Between a robot's hollow reducer and its forearm sits one coupling piece, 400 a year. The reducer's output face is the datum: 97 mm across, 3 mm proud of its housing, with twelve M5 threads 7.5 deep on a 72 circle and a 44 mm shaft that spins in the middle and stands 1 mm out. The forearm's root is 110 across, with twelve M5 screws on an 88 circle at 22.5° steps, none at the quarters, and two 6 mm dowels on 94. A cable tube of 27 mm with a 46 mm collar passes through, held by three M3 on 37. An 8 mm zero peg points out radially, 9 mm in front of the datum. The joint carries 155 N m of bending at rest, about 500 in an emergency stop, and 98 of torque.

Two bolt circles lie close together, so the piece must take one set of screws from the front and offer threads for the other. It is turned on both faces from 6061 and drilled on the mill, 152 mm across and 28 long.

A 97 mm recess, 2 mm deep, centres it on the reducer. A 47 mm relief, 3 deep, keeps it off the spinning shaft. In front, a 112 mm recess takes the forearm's root with play; the dowels locate it.

The inner screws sink 5.5 mm into the floor, so M5 x 16 enter the reducer by 5.5 of its 7.5. Between their sinks and the outer threads 2.3 mm of metal is left. The outer threads are 11 deep, as they are in aluminium. In an emergency stop the worst screw on the 72 circle sees 4 × 500 / (12 × 0.072) = 2.3 kN, well under an M5's preload.

CAD program (build123d, mm):

```python
"""Forearm flange."""

import math
from typing import NamedTuple
from build123d import *

FOREARM_LENGTH = 715
UP, DOWN, FAR, NEAR, REAR, FRONT = (Vector(v) for v in ((0, 0, 1), (0, 0, -1), (0, 1, 0), (0, -1, 0), (1, 0, 0), (-1, 0, 0)))
BELOW = (Align.CENTER, Align.CENTER, Align.MAX)
LEAD_IN = 0.5  # chamfer on pilots and bearing seats
RAMP_L, RAMP_ANGLE = 2.5, 30  # lead-in of a bore that an O-ring is pushed into; the angle is the chamfer mill's
SLIP = 0.04
PRESS = 0.02
PITCH = {3: 0.5, 4: 0.7, 5: 0.8, 6: 1, 8: 1.25, 10: 1.5, 16: 2}
TAP_DRILL = {3: 2.5, 4: 3.3, 5: 4.2, 6: 5, 8: 6.8, 10: 8.5}
CLEAR = {3: 3.4, 4: 4.5, 5: 5.5, 6: 6.6, 8: 9, 10: 11}


class Holes(NamedTuple):
    """A pattern of like holes: their mouths, the way out of the metal, the size and the full depth."""
    at: list
    way: Vector
    d: float
    depth: float
    kind: str = "blind"  # blind, through, reamed, reamed through, tapped, tapped through
    pitch: float = 0  # of a fine thread


class Bore(NamedTuple):
    """A round recess from its mouth inward; one that fits a pilot or a bearing has a lead-in, and a long one if an O-ring passes it."""
    at: Vector
    way: Vector
    d: float
    depth: float
    fit: bool = False
    ramp: bool = False


def facing(at, way, x=None):
    """A place whose z points along way."""
    return Plane(origin=at, z_dir=way, x_dir=x or (FAR if abs(way.X) > 0.9 else REAR)).location


def circle_of(centre, way, pcd, count, start=0):
    """The points of a bolt circle."""
    return [(facing(centre, way) * Rot(0, 0, start + 360 * k / count) * Pos(pcd / 2, 0, 0)).position for k in range(count)]


class StrainWave(NamedTuple):
    flange_d: float
    flange_t: float
    case_pcd: float
    case_n: int
    case_m: int
    body_d: float
    pilot_l: float
    out_d: float
    out_z: float
    out_pcd: float
    out_n: int
    out_m: int
    bore_d: float
    shaft_d: float
    input_d: float
    input_z: float  # end of the input shaft, behind the seat
    input_pcd: float
    input_m: int
    out_thread: float  # depths of the tapped holes
    input_thread: float


WAVE32 = StrainWave(147, 11, 132, 12, 5, 115, 32.5, 97, 25, 72, 12, 5, 36, 44, 54, 39.5, 45, 4, 7.5, 4.5)  # J4: hollow unit, size 32
J4_SEAT_X = -133
J4_OUT_X = J4_SEAT_X - WAVE32.out_z
J4_FLANGE_R, J4_FLANGE_X, J4_RECESS = 76, (-184, -156), 10
ZERO_PIN_D, ZERO_PIN_L, ZERO_PIN_OUT, ZERO_PIN_X = 8, 12, 3, (-167, -146)
TUBE_D = 27
TUBE_PCD = 37
ROOT_X = FOREARM_LENGTH + J4_FLANGE_X[0] + J4_RECESS
ROOT_R = 55
ROOT_PCD = 88
DOWEL_R = 47


def drill(*patterns):
    """Cuts hole patterns into the part that is being built; a blind thread has its core hole below it."""
    for h in patterns:
        with Locations(*[facing(p, h.way) for p in h.at]):
            Cylinder(h.d / 2, h.depth, align=BELOW, mode=Mode.SUBTRACT)
            if h.kind == "tapped":
                Cylinder(core_d(h) / 2, h.depth + 2 * (h.pitch or PITCH[h.d]), align=BELOW, mode=Mode.SUBTRACT)


def core_d(h):
    return h.d - h.pitch if h.pitch else TAP_DRILL[h.d]


def lead_in(b):
    """The width and the length of a bore's lead-in."""
    return (RAMP_L * math.tan(math.radians(RAMP_ANGLE)), RAMP_L) if b.ramp else (LEAD_IN, LEAD_IN)


def bore(*bores):
    """Cuts round recesses into the part that is being built."""
    for b in bores:
        with Locations(facing(b.at, b.way)):
            Cylinder(b.d / 2, b.depth, align=BELOW, mode=Mode.SUBTRACT)
            if b.fit:
                width, length = lead_in(b)
                Cone(b.d / 2, b.d / 2 + width, length, align=BELOW, mode=Mode.SUBTRACT)


def outline(*points, radius=0):
    """A closed sketch through points, its corners rounded."""
    with BuildSketch() as sketch:
        with BuildLine():
            Polyline(*points, close=True)
        make_face()
        if radius:
            fillet(sketch.vertices(), radius)
    return sketch.sketch


def turned(*profile):
    """The half section of a round piece about z, from (diameter, z) points."""
    return Plane.XZ * outline(*[(d / 2, z) for d, z in profile])


ROOT_POINTS = [p for k, p in enumerate(circle_of((ROOT_X, 0, 0), REAR, ROOT_PCD, 16)) if k % 4]  # twelve of sixteen: none at the quarters, where the forearm has its ribs
DOWEL_D = 6
ROOT_DOWELS = Holes(circle_of((ROOT_X, 0, 0), REAR, 2 * DOWEL_R, 2), REAR, DOWEL_D + SLIP / 2, 9, "reamed")


def revolved(profile):
    revolve(turned(*profile), axis=Axis.Z)


FLANGE_BACK, FLANGE_FRONT = J4_OUT_X - J4_FLANGE_X[1], J4_OUT_X - J4_FLANGE_X[0]
FLANGE_FLOOR, FLANGE_SINK = FLANGE_FRONT - J4_RECESS, 5.5
FLANGE_OUTSIDE = [(2 * J4_FLANGE_R - 2, FLANGE_BACK), (2 * J4_FLANGE_R, FLANGE_BACK + 1), (2 * J4_FLANGE_R, FLANGE_FRONT - 7), (2 * J4_FLANGE_R - 8, FLANGE_FRONT)]
FLANGE_BORES = [Bore(Vector(0, 0, FLANGE_BACK), DOWN, WAVE32.out_d, -FLANGE_BACK, True), Bore(Vector(0, 0, 0), DOWN, WAVE32.shaft_d + 3, 3), Bore(Vector(0, 0, FLANGE_FRONT), UP, 2 * ROOT_R + 2, J4_RECESS, True),
                Bore(Vector(0, 0, FLANGE_FLOOR), UP, TUBE_D, FLANGE_FLOOR, True)]
FLANGE_SINKS = Holes(circle_of((0, 0, FLANGE_FLOOR), UP, WAVE32.out_pcd, WAVE32.out_n), UP, 9.5, FLANGE_SINK)
FLANGE_THROUGH = Holes(FLANGE_SINKS.at, UP, CLEAR[WAVE32.out_m], FLANGE_FLOOR, "through")
FLANGE_THREADS = Holes([Vector(p.Y, p.Z, FLANGE_FLOOR) for p in ROOT_POINTS], UP, 5, 11, "tapped")
FLANGE_DOWELS = Holes([Vector(p.Y, p.Z, FLANGE_FLOOR) for p in ROOT_DOWELS.at], UP, DOWEL_D - PRESS, 8, "reamed")
TUBE_THREADS = Holes(circle_of((0, 0, FLANGE_FLOOR), UP, TUBE_PCD, 3, 15), UP, 3, 9, "tapped")
FLANGE_PIN_HOLE = Holes([Vector(-J4_FLANGE_R, 0, J4_OUT_X - ZERO_PIN_X[0])], FRONT, ZERO_PIN_D - PRESS, ZERO_PIN_L - ZERO_PIN_OUT, "reamed")

with BuildPart() as flange:
    revolved([(0, FLANGE_BACK), *FLANGE_OUTSIDE, (0, FLANGE_FRONT)])
    bore(*FLANGE_BORES)
    drill(FLANGE_SINKS, FLANGE_THROUGH, FLANGE_THREADS, FLANGE_DOWELS, TUBE_THREADS, FLANGE_PIN_HOLE)

result = flange.part
```
